A stub axle for a drone's tilting camera drum, one each side, 120 a year. Use the same part left and right.

Datum: the side face of the camera cradle, outward positive, tilt axis in the centre. The cradle has M2 threads 48 apart and 2 mm dowels 38 apart, on a line 9.5 behind the axis. The printed drum has a 76 mm side opening and, on the right, takes four 2.2 mm screws at radius 33. A cover's lip comes down to 3.1 at radius 36.2 to 37.4. The fixed arm's face is at 5, and its 10 x 19 x 5 bearing runs from there to 10, with a 0.5 washer inboard.

On the right, a motor rotor with a 9 mm bore sits from 11 to 18, a 2 mm lead passes along the axis, and a 4 mm stop pin stands 14 ahead of the axis. On the left, a 6 x 2.5 magnet faces an encoder at 18.5. Peak torque is 0.18 N·m.

The two hubs and the cradle act as one axle, so each hub's diameters must run true to one another. I turn journal, rotor seat, bore and disc in one chucking from 6061, then mill the holes.

The disc is 75.6 mm across, to fill the drum's opening, and 2.5 mm thick, which clears the cover's lip by 0.6 mm. A 37 mm boss rises to 4.5 mm. It's the shoulder for the washer, and gives the stop pin 4.5 mm of metal instead of 2.5. The pin's hole is 3.98 mm, for a press fit; at 0.18 N·m the pin sees 13 N.

The journal is 10 mm, and the rotor seat 8.95 mm, with room for adhesive. A 6.1 mm bore runs right through: on one side it passes the lead in a rubber bush, on the other it holds the magnet. The thinnest wall is 1.4 mm, under the rotor. Dowel holes of 2.02 mm carry the torque into the cradle, about 5 N on each dowel.

The part in build123d (millimetres):

```python
"""Tilt hub. x is the optical axis. Both hubs are dowelled to the cradle, which makes them one axle."""

import math
from build123d import *

CLEAR = {2: 2.4, 2.5: 2.9, 3: 3.4}
LEAD_IN = 0.3
GLUE = 0.05
DOWEL_D, DOWEL_SLIP = 2, 0.02
DRUM_W = 42
SEAM = 0.5
B6800 = (10, 19, 5, 12.9)
YOKE_T = 6
TILT_MOTOR = (34, 21, 9, 7)
TILT_WASHER = (10.1, 12.9, 0.5)
STOP_R = 14
STOP_HOLE = 3.98
STOP_BOSS = 37
TILT_HUB_D = 75.6
TILT_HUB_T = 2.5
TILT_BORE = 6.1
DRUM_SCREW_R = 33
CRADLE = (33, 59, 5)
CRADLE_U = -7
CRADLE_SCREW_PITCH = 48
CRADLE_DOWEL_PITCH = 38


def polar(r, angle):
    return r * math.cos(math.radians(angle)), r * math.sin(math.radians(angle))


def ring_of(r, count, first=0):
    return [polar(r, first + 360 * k / count) for k in range(count)]


YOKE_X, HUB_X = DRUM_W / 2 + SEAM, CRADLE[0] / 2
DRUM_SCREWS = ring_of(DRUM_SCREW_R, 4)
CRADLE_SCREWS, CRADLE_DOWELS = [[(CRADLE_U - CRADLE[2] / 2, s * pitch / 2) for s in (-1, 1)] for pitch in (CRADLE_SCREW_PITCH, CRADLE_DOWEL_PITCH)]


def broken(corners):
    """Corners (r, z) of a turned outline; (r, z, c) is chamfered by c."""
    points = []
    for k, corner in enumerate(corners):
        here = Vector(*corner[:2])
        for other in (corners[k - 1], corners[(k + 1) % len(corners)]) if len(corner) > 2 else [None]:
            p = here + (Vector(*other[:2]) - here).normalized() * corner[2] if other else here
            points.append((round(p.X, 4), round(p.Y, 4)))
    return points


def section(corners):
    """The half section of a turned piece."""
    with BuildSketch(Plane.XZ) as sketch:
        with BuildLine():
            Polyline(broken(corners), close=True)
        make_face()
    return sketch.sketch


HUB_SHOULDER, HUB_STEP = YOKE_X - HUB_X - TILT_WASHER[2], YOKE_X - HUB_X + YOKE_T
TILT_HUB_L = HUB_STEP + TILT_MOTOR[3]
TILT_HUB_SECTION = [
    (TILT_BORE / 2, 0, 0.8), (TILT_HUB_D / 2, 0, LEAD_IN), (TILT_HUB_D / 2, TILT_HUB_T, LEAD_IN), (STOP_BOSS / 2, TILT_HUB_T),
    (STOP_BOSS / 2, HUB_SHOULDER, LEAD_IN), (B6800[0] / 2, HUB_SHOULDER), (B6800[0] / 2, HUB_STEP, 0.15),
    ((TILT_MOTOR[2] - GLUE) / 2, HUB_STEP), ((TILT_MOTOR[2] - GLUE) / 2, TILT_HUB_L, LEAD_IN), (TILT_BORE / 2, TILT_HUB_L, LEAD_IN)]

with BuildPart() as hub:
    revolve(section(TILT_HUB_SECTION), Axis.Z)
    with Locations(*DRUM_SCREWS, *CRADLE_SCREWS):
        Hole(CLEAR[2] / 2)
    with Locations(*CRADLE_DOWELS):
        Hole((DOWEL_D + DOWEL_SLIP) / 2)
    with Locations((STOP_R, 0)):
        Hole(STOP_HOLE / 2)

result = hub.part
```
